This frame tilts a robot's tool drive by ±130 degrees about axis Y, round a wrist body of 61 mm greatest radius; Z is the tool axis, the tool lies toward −Z, and the origin is where they cross. It bolts to a gear output 111 mm across at Y 86 (twelve M5, two 6 mm dowels, 72 mm circle), rides on a 65 × 85 × 10 bearing at Y −57 to −67 with a 65 × 80 × 5 seal inboard, and carries the tool's gear unit at Z −117 (56 mm pilot, sixteen M4, 72 mm circle). Parallel to Y, at Z −87.2, a shaft runs in 15 × 32 × 9 bearings at Y −26 to −35 and −56 to −65; a covered belt at Y −73 to −82 drives it from the tilt axis, with an idler screwed on at X 6.6, Z −50. Two M5 at X ±32, Z −41 hold the belt's cover. Mitre gears 29 mm across, greased through a port with an M8 plug, lead from the shaft to the tool's gear unit, and a gauge pinned into 4 mm holes zeroes both joints. The drive gives 160 Nm at peak, hosed water is common, and 1,500 are needed yearly.

The frame has to hold the tilt axis at both ends, so I make it a fork. It rides far out on the arm, which asks for a light metal: A356, sand cast.

The two arms have different jobs. The one on the gear output is a plate 14 mm thick, from Y 86 to 100. Its screw heads are sunk 6 mm, which leaves 8 mm under them; at peak each of the twelve screws holds 160 / 0.036 / 12 = 370 N. The other arm is deep, because it houses bearing, seal, belt and idler. Its belt room is 16 mm deep, from Y −68 to an open face at −84 that the cover closes.

In the middle, the bridge between the arms stays 64 mm from the tilt axis, 3 mm clear of the body's greatest radius.

The face for the gear output is milled down to Z −58, though its seat, 92 mm across, ends at Z −46. Below the seat the cast inner corner, of 42 mm radius, comes up to Z −55.1 at Y 86, where the output's rim reaches down to −55.5: left unmilled, it would foul the rim by 0.4 mm, before any error of the casting. Milled, it clears the rim by 2.5 mm.

All rooms open outward, so the casting is solid and needs no core. They are milled from two sides, with 3 mm of stock on the machined faces.

The model, in build123d:

```python
"""Swing frame."""

import math
from bisect import bisect
from functools import cache
from itertools import accumulate
from typing import NamedTuple
from build123d import *

DRAFT = 1.5  # degrees, on castings where no other is given
STOCK = 3  # on cast faces that are machined
X, Y, Z, ORIGIN = Vector(1, 0, 0), Vector(0, 1, 0), Vector(0, 0, 1), Vector()
PITCH = {3: 0.5, 4: 0.7, 5: 0.8, 6: 1, 8: 1.25, 10: 1.5, 12: 1.75, 16: 2}
CLEARANCE = {3: 3.4, 4: 4.5, 5: 5.5, 6: 6.6, 8: 9, 10: 11, 12: 13.5}


def housing(d):
    """A bearing's seat, M7."""
    return d - 0.01


def facing(origin, out, along=None):
    """The plane at origin that looks toward out. Its x is the piece's x, or y where it looks along x."""
    out = Vector(out)
    return Plane(origin, x_dir=along or (Y if abs(out.X) > 0.99 else X - out * out.X), z_dir=out)


def seated(origin, out, along=None):
    return facing(origin, out, along).location


def polar(radius, angle):
    return radius * math.cos(math.radians(angle)), radius * math.sin(math.radians(angle))


def spread(count, start=0):
    return tuple(start + k * 360 / count for k in range(count))


def grouped(middles, offsets):
    return tuple(m + o for m in middles for o in offsets)


def circle(centre, axis, radius, angles):
    """Points round an axis: about x from y to z, about y from x to z, about z from x to y."""
    u, v = (Y, Z) if axis.X else (X, Z) if axis.Y else (X, Y)
    return [Vector(centre) + u * polar(radius, a)[0] + v * polar(radius, a)[1] for a in angles]


class Ring(NamedTuple):
    """A circle of screws."""
    size: int
    radius: float
    angles: tuple

    def at(self, centre, axis):
        return circle(centre, axis, self.radius, self.angles)


def polygon(points, plane=Plane.XY, radius=0):
    with BuildSketch(plane) as sketch:
        Polygon(*points, align=None)
        if radius:
            fillet(sketch.vertices(), radius)
    return sketch.sketch


def disc(d, plane=Plane.XY, at=(0, 0), bore=0):
    with BuildSketch(plane) as sketch:
        with Locations(at):
            Circle(d / 2)
            if bore:
                Circle(bore / 2, mode=Mode.SUBTRACT)
    return sketch.sketch


def rectangle(x0, x1, y0, y1, plane=Plane.XY, radius=0):
    return polygon([(x0, y0), (x1, y0), (x1, y1), (x0, y1)], plane, radius)


def egg(a, ra, b, rb, plane=Plane.XY):
    """Two circles, about the points a and b, joined by their tangents."""
    a, b = Vector(a), Vector(b)
    way = (b - a).normalized()
    lean = math.degrees(math.acos((ra - rb) / (b - a).length))
    left, right = way.rotate(Axis.Z, lean), way.rotate(Axis.Z, -lean)
    with BuildSketch(plane) as sketch:
        with BuildLine():
            ThreePointArc(a + left * ra, a - way * ra, a + right * ra)
            Line(a + right * ra, b + right * rb)
            ThreePointArc(b + right * rb, b + way * rb, b + left * rb)
            Line(b + left * rb, a + left * ra)
        make_face()
    return sketch.sketch


def outline(points, plane=Plane.XY):
    """A closed outline through corners (u, v), rounded corners (u, v, radius), and lists of points that lie on a smooth curve."""
    runs = [[q[:2] for q in p] if isinstance(p, list) else [p[:2]] for p in points]
    with BuildSketch(plane) as sketch:
        with BuildLine():
            for run, after in zip(runs, runs[1:] + runs[:1]):
                if len(run) > 1:
                    Spline(*run)
                Line(run[-1], after[0])
        make_face()
        for u, v, radius in (p for p in points if isinstance(p, tuple) and len(p) == 3):
            fillet(sketch.vertices().sort_by_distance((u, v, 0))[0], radius)
    return sketch.sketch


def turn(profile, origin=ORIGIN, axis=Z, mode=Mode.ADD):
    """Revolves a profile of (radius, station) about an axis."""
    plane = facing(origin, axis)
    revolve(outline(profile, Plane(origin, x_dir=plane.x_dir, z_dir=-plane.y_dir)), Axis(origin, axis), mode=mode)


def roof(start, way, depth, pull, reach=200, draft=DRAFT):
    """The room between two faces that lie depth apart at the parting, and lean toward each other away from it."""
    lean = reach * math.tan(math.radians(draft))
    side = Plane(start, x_dir=way, z_dir=way.cross(pull))
    return Solid.extrude(polygon([(0, 0), (lean, -reach), (depth - lean, -reach), (depth, 0), (depth - lean, reach), (lean, reach)], side.offset(-400)).face(), side.z_dir * 800)


def ridged(sketch, way, depth, pull):
    """A pad on a casting that stands square to the pull: both its ends have draft."""
    start = sketch.face().center()
    start -= pull * start.dot(pull)
    with BuildPart() as pad:
        extrude(sketch, depth, dir=way)
        add(roof(start + way * 0.05, way, depth - 0.1, pull, 100), mode=Mode.INTERSECT)
    return pad.part


def revolved(profile, origin=ORIGIN, axis=Z):
    with BuildPart() as part:
        turn(profile, origin, axis)
    return part.part


def lying(profile, axis, pull, origin=ORIGIN):
    """A round body of a casting whose axis lies in the parting: both its ends have draft."""
    low, high = profile[0][1] + 0.05, profile[-1][1] - 0.05
    return revolved(profile, origin, axis) & roof(origin + axis * low, axis, high - low, pull)


class Holes(NamedTuple):
    """Holes that enter at spots and run against out. kind: drilled, tapped or reamed; sink: a counterbore (d, depth)."""
    spots: list
    out: Vector
    d: float
    depth: float
    kind: str = "drilled"
    through: bool = False
    sink: tuple = ()

    @property
    def pilot(self):
        return round(self.d - PITCH[self.d], 1) if self.kind == "tapped" else self.d - 0.2 * (self.kind == "reamed")

    @property
    def pilot_depth(self):
        return self.depth + (0 if self.through else 3 * PITCH[self.d] if self.kind == "tapped" else self.kind == "reamed")

    def solids(self):
        steps = [(self.d, self.depth), *([(self.pilot, self.pilot_depth)] * (self.pilot_depth > self.depth)), *([self.sink] * bool(self.sink))]
        return [Solid.make_cylinder(d / 2, depth, facing(p, -self.out)) for p in self.spots for d, depth in steps]

    def seats(self, lift=0):
        """Where the screws' heads bear."""
        return [seated(p + self.out * (lift - (self.sink[1] if self.sink else 0)), self.out) for p in self.spots]

    def threads(self):
        return [{"male": False, "d": self.d, "pitch": PITCH[self.d], "from": tuple(p), "to": tuple(p - self.out * self.depth)} for p in self.spots]


def tapped(spots, out, size, depth, through=False):
    return Holes([Vector(p) for p in spots], out, size, depth, "tapped", through)


def passing(spots, out, size, depth, sink=()):
    return Holes([Vector(p) for p in spots], out, CLEARANCE[size], depth, "drilled", True, sink)


def reamed(spots, out, d, depth, through=False):
    return Holes([Vector(p) for p in spots], out, d, depth, "reamed", through)


class Cut(NamedTuple):
    """What a cutter takes away above a floor. d, island: its diameters, if it is round; lead: the chamfer at its mouth."""
    floor: Plane
    shape: Sketch
    height: float
    d: float = 0
    island: float = 0
    lead: float = 0

    def solids(self):
        body = [Solid.extrude(self.floor * face, self.floor.z_dir * self.height) for face in self.shape.faces()]
        if self.lead and self.island:
            r, top = self.island / 2, self.height
            body.append(self.floor.location * revolved([(r - self.lead, top), (r + 1, top - self.lead - 1), (r + 1, top)]))
        elif self.lead:
            body.append(Solid.make_cone(self.d / 2 - self.lead, self.d / 2 + self.lead, 2 * self.lead, self.floor.offset(self.height - 2 * self.lead)))
        return body


def spot(centre, out, d, height, island=0, lead=0):
    """A round face, cut down to centre. The island may be a spigot, with a lead-in."""
    return Cut(facing(centre, out), disc(d, bore=island), height, d, island, lead)


def bore(mouth, out, d, depth, lead=0.8):
    return Cut(facing(Vector(mouth) - out * depth, out), disc(d), depth, d, 0, lead)


def flat(centre, out, length, width, height, along=None):
    return Cut(facing(centre, out, along), rectangle(-length / 2, length / 2, -width / 2, width / 2, radius=min(11, width / 2 - 1)), height)


class GaugeHole(Holes):
    """For the pin of a zeroing gauge: reamed right down to its floor."""

    @property
    def pilot_depth(self):
        return self.depth


def gauge_hole(mouth, out):
    return GaugeHole([Vector(mouth)], out, 4, 7, "reamed")


DRILL_POINT = 0.3  # of its diameter, at 118 degrees
GREASE_THREAD, GREASE_THREAD_DEEP, GREASE_DRILLED, GREASE_WAY = 8, 13.5, 15, 4


class GreaseHole(Holes):
    """The cone that its drill leaves is the plug's seat."""

    @property
    def pilot_depth(self):
        return GREASE_DRILLED

    def solids(self):
        return super().solids() + [Solid.make_cone(self.pilot / 2, 0, DRILL_POINT * self.pilot, facing(p - self.out * self.pilot_depth, -self.out)) for p in self.spots]


def grease_port(spots, out, wall):
    spots = [Vector(p) for p in spots]
    return {"grease": GreaseHole(spots, out, GREASE_THREAD, GREASE_THREAD_DEEP, "tapped"), "grease way": Holes(spots, out, GREASE_WAY, wall, through=True)}


def machine(features):
    for feature in features.values() if isinstance(features, dict) else features:
        add(feature.solids(), mode=Mode.SUBTRACT)


def section(x, y0, y1, z0, z1, n):
    """The outline across x: y0 to y1 wide at the parting, z0 to z1 high. n: 2 an ellipse, 6 nearly square. Both halves have draft."""
    y, half, edges = (y0 + y1) / 2, (y1 - y0) / 2, []
    for high in (z1, z0):
        lean = math.tan(math.radians(DRAFT)) * abs(high) * min(1, 4 * (n - 2))
        turns = [k * math.pi / 400 for k in range(401)]
        rise = [abs(math.sin(t)) ** (2 / n) if 0 < k < 400 else 0 for k, t in enumerate(turns)]
        fine = [Vector(x, y + (half - lean * r) * math.copysign(abs(math.cos(t)) ** (2 / n), math.cos(t)), high * r) for t, r in zip(turns, rise)]
        run = [0, *accumulate((b - a).length for a, b in zip(fine, fine[1:]))]
        spots = [(bisect(run, s := run[-1] * k / 12) - 1, s) for k in range(1, 12)]
        points = [fine[0], *(fine[i] + (fine[i + 1] - fine[i]) * ((s - run[i]) / (run[i + 1] - run[i])) for i, s in spots), fine[-1]]
        ways = [Vector(0, -lean, way * high).normalized() * (run[-1] / 12) for way in (1, -1)]
        edges.append(Edge.make_spline(points, ways, parameters=list(range(13)), scale=False))
    return Wire(edges)


def even(rows, count=14):
    """Rows at even steps, on curves that pass through the given ones and never overshoot them."""
    steps = [math.hypot(b[0] - a[0], max(abs(v - u) for u, v in zip(a[1:5], b[1:5]))) for a, b in zip(rows, rows[1:])]
    rates = [[(v - u) / h for u, v in zip(a, b)] for a, b, h in zip(rows, rows[1:], steps)]
    slopes = [rates[0], *([2 * p * q / (p + q) if p * q > 0 else 0 for p, q in zip(a, b)] for a, b in zip(rates, rates[1:])), rates[-1]]
    out = []
    for i in range(count):
        s, k = i * sum(steps) / (count - 1), 0
        while k < len(steps) - 1 and s > steps[k]:
            s, k = s - steps[k], k + 1
        t, h = s / steps[k], steps[k]
        out.append([(1 + 2 * t) * (1 - t) ** 2 * a + t * (1 - t) ** 2 * h * p + t * t * (3 - 2 * t) * b + t * t * (t - 1) * h * q for a, b, p, q in zip(rows[k], rows[k + 1], slopes[k], slopes[k + 1])])
    return out


def flowing(rows, along, pull, origin=ORIGIN):
    """A smooth solid through rows (station, across from, across to, along the pull from, to, fullness)."""
    plane = Plane(origin, x_dir=along, z_dir=pull)
    return Solid.make_loft([plane * section(*row) for row in even(rows)])


def blend(part, radius, where):
    """Rounds the edges of a part whose middles lie where the test says."""
    fillet([e for e in part.edges() if where(e @ 0.5)], radius)


DOWEL = 6
A5_FACE = 86
BELT_DROP = 87.2  # belt 295-5M on two pulleys of 24 teeth and its idler
LOWER = -Z * BELT_DROP
CASE_INNER = -54
BELT_FLOOR = -68
COVER_FACE = -84
CASE_TOP_R, CASE_LOW_R, CASE_LOW = 49, 41, -83
FORK_R, FORK_OUTER = 56, 100
A6_SEAT, A6_R, A6_SPIGOT = -117, 41, 56
A6_SCREWS = Ring(4, 36, spread(16, 11.25))
FORK_SCREWS, FORK_PINS = Ring(5, 36, grouped((90, 270), (-67.5, -40.5, -13.5, 13.5, 40.5, 67.5))), (0, 180)
COVER_SPOTS = [Vector(x, COVER_FACE, -41) for x in (-32, 32)]
SWING_BEARING = (65, 85, 10)  # 6813
SHAFT_BEARING, SHAFT_BEARINGS_AT = (15, 32, 9), (-26, -56)  # 6002
SWING_SEAL, SEAL_FACE = (65, 80, 5), -51  # runs on the trunnion
ECCENTRIC = 3
TENSIONER_AT = Vector(6.6, BELT_FLOOR, -50)
BRIDGE_ROWS = [(-60, -119, -52, -38, 38, 2.6), (-48, -116, -60, -33, 33, 2.5), (-30, -114, -65, -28, 28, 2.3), (0, -110, -67, -22, 22, 2.1)]


def belt_room():
    with BuildSketch() as sketch:
        Circle(44)
        add(egg((0, 0), 25, (0, -BELT_DROP), 28))
        fillet(sketch.vertices().filter_by(lambda v: -45 < v.Y < -20), 9)
    return sketch.sketch


SWING_CUTS = {
    "cover face": flat((0, COVER_FACE, -37), -Y, 120, 196, 5),
    "belt room": Cut(facing(Y * BELT_FLOOR, -Y), belt_room(), BELT_FLOOR - COVER_FACE),
    "idler room": spot(TENSIONER_AT + X * ECCENTRIC, -Y, 39, BELT_FLOOR - COVER_FACE),
    "bearing seat": bore(Y * BELT_FLOOR, -Y, housing(SWING_BEARING[1]), SWING_BEARING[2] + 1, 0.5),
    "seal seat": bore(Y * (BELT_FLOOR + SWING_BEARING[2] + 1), -Y, SWING_SEAL[1], SWING_SEAL[2] + 4, 0.5),
    "shaft seat": bore(LOWER + Y * BELT_FLOOR, -Y, housing(SHAFT_BEARING[1]), SHAFT_BEARINGS_AT[0] - BELT_FLOOR, 0.5),
    "gear passage": bore(LOWER + Y * SHAFT_BEARINGS_AT[0], -Y, 30, 22, 0),
    "circlip groove": spot(LOWER + Y * (SHAFT_BEARINGS_AT[1] - SHAFT_BEARING[2]), -Y, 33.7, 1.3),
    "reducer seat": spot(Z * A6_SEAT, -Z, 2 * A6_R + 6, 8),
    "reducer pilot": bore(Z * A6_SEAT, -Z, A6_SPIGOT, 7),
    "gear room": bore(Z * (A6_SEAT + 7), -Z, 32, 20, 0),
    "fork face": flat((0, A5_FACE - 11, -58), Z, 120, 22, 116),  # down past the output's rim, which the cast corner would foul
}
SWING_HOLES = {
    "cover": tapped(COVER_SPOTS, -Y, 5, 11),
    "tensioner": tapped([TENSIONER_AT], -Y, 5, 10.5),
    **grease_port([(-A6_R, -5, -99)], -X, 29),
    "A5 zero": gauge_hole((FORK_R, (A5_FACE + FORK_OUTER) / 2 + 0.7, 0), X),
    "A6 zero": gauge_hole((A6_R + 0.5, 0, A6_SEAT + 6), X),
    "A6": tapped(A6_SCREWS.at(Z * A6_SEAT, Z), -Z, 4, 10.5),
    "A5": passing(FORK_SCREWS.at(Y * FORK_OUTER, Y), Y, 5, FORK_OUTER - A5_FACE, (10, 6)),
    "dowels": reamed(circle(Y * FORK_OUTER, Y, FORK_SCREWS.radius, FORK_PINS), Y, DOWEL, FORK_OUTER - A5_FACE, True),
}


def belt_case(inset, y):
    return egg((0, 0), CASE_TOP_R - inset, (0, CASE_LOW), CASE_LOW_R - inset, Plane.XZ.offset(-y))


@cache
def swing_blank():
    with BuildPart() as part:
        with BuildPart() as fork:
            side = outline([(FORK_OUTER, 70), (FORK_OUTER, A6_SEAT + 2, 70), (0, A6_SEAT + 2), (0, -86), (A5_FACE + 1.5, -86, 42), (A5_FACE + 1.5, 70)], Plane.YZ)
            extrude(side, 60, both=True, taper=DRAFT)
            extrude(egg((0, 0), FORK_R, (0, -135), 34, Plane.XZ), 110, dir=Y, mode=Mode.INTERSECT)
            blend(fork, 4, lambda p: abs(p.X) > 20 and p.Y > 5 and abs(p.Z + 9) > 1)
        add(ridged(disc(92, Plane.XZ.offset(STOCK - A5_FACE)), Y, 11, X))
        add(ridged(belt_case(0, CASE_INNER), -Y, CASE_INNER - COVER_FACE + STOCK + 1, X))
        add(ridged(egg((0, 0), SWING_SEAL[1] / 2 + 5, (0, TENSIONER_AT.Z), 16, Plane.XZ.offset(-SEAL_FACE)), -Y, 10, X))
        add(lying([(0, A6_SEAT - STOCK), (A6_R, A6_SEAT - STOCK), [(A6_R, -108), (39, -98), (30, -84), (21, -72)], (12, -67), (0, -64)], Z, X))
        add(flowing(BRIDGE_ROWS, Y, X))
    return part.part


with BuildPart() as part:
    add(swing_blank())
    machine(SWING_CUTS)
    machine(SWING_HOLES)

result = part.part
```
